On the elbow of a welding robot a cast housing stands open at the side, and a cable conduit enters there. Close it. The conduit swings with the arm and pulls on its gland, an M32 × 1.5 type with a lock nut, 36 mm across flats.

Dimensions run from the upper front screw, x rearward and z up, in mm. The housing's flat rim has corners at (−6,6), (100,6), (100,−82), (48,−188), (14,−188) and (−6,−170), with radii of 7 at the two top corners and 14 elsewhere. It is tapped M4 at (0,0), (94,0), (94,−76), (31,−182) and (0,−102). The gland sits at (40,−112).

Spatter reaches this side. The cover comes off when leads are replaced, so it gets handled. We build 300 robots a year, with one each.

Nothing inside asks for depth, so the cover can stay flat. Steel stands the spatter, and DC01 sheet of 3.04 mm is stiff enough that a tugging conduit doesn't flex the plate round its gland, which sits near the middle, 41 mm from the nearest screw.

The outline follows the rim but stands 1 mm outside it all round, which hides the casting's scatter. That leaves at least 6.5 mm from the screws' centres to the edge. Their holes are 4.5 mm for M4, and the gland's hole is 32.5 for its 32 mm thread.

At this volume a laser cut needs no tool. The blank is small enough to tumble, which takes the burr off every edge that a fitter's fingers meet, and it is then powder coated.

The model, in FreeCAD:

```python
"""Side cover. x runs rearward and y up; the upper front screw, from which the brief measures, lies at (-186, 252)."""

import FreeCAD as App
import Part
from FreeCAD import Vector

CLEARANCE = {3: 3.4, 4: 4.5, 5: 5.5, 6: 6.6, 8: 9, 10: 11, 12: 13.5, 14: 15.5}  # ISO 273


def outline(points, margin=0):
    """The face of a convex anticlockwise polygon (u, v, corner radius), grown by a margin all round."""
    runs = []
    for before, (u, v, r), after in zip(points[-1:] + points, points, points[1:] + points[:1]):
        corner = Vector(u, v, 0)
        a = (Vector(before[0], before[1], 0) - corner).normalize()
        b = (Vector(after[0], after[1], 0) - corner).normalize()
        to_centre = (a + b) * (r / a.cross(b).Length)
        centre = corner + to_centre
        start = corner + a * to_centre.dot(a)
        end = corner + b * to_centre.dot(b)
        runs.append([centre + (p - centre).normalize() * (r + margin) for p in (start, corner, end)])

    edges = []
    for (start, middle, end), following in zip(runs, runs[1:] + runs[:1]):
        edges.append(Part.Arc(start, middle, end).toShape())
        edges.append(Part.LineSegment(end, following[0]).toShape())
    return Part.Face(Part.Wire(edges))


SIDE_BOX = [(-192, 82, 14), (-172, 64, 14), (-138, 64, 14), (-86, 170, 14), (-86, 258, 7), (-192, 258, 7)]
SIDE_SPOTS = [(-186, 252), (-92, 252), (-92, 176), (-155, 70), (-186, 150)]
HOSE_SPOT = (-146, 140)
SHEET = 3.04
GLAND_THREAD = 32
HOSE_HOLE = GLAND_THREAD + 0.5
SIDE_COVER = outline(SIDE_BOX, 1)
SIDE_COVER_HOLES = [(CLEARANCE[4], SIDE_SPOTS), (HOSE_HOLE, [HOSE_SPOT])]

flat = SIDE_COVER.extrude(Vector(0, 0, SHEET))
for d, spots in SIDE_COVER_HOLES:
    for x, y in spots:
        flat = flat.cut(Part.makeCylinder(d / 2, SHEET, Vector(x, y, 0)))

result = flat
Part.show(result)
```
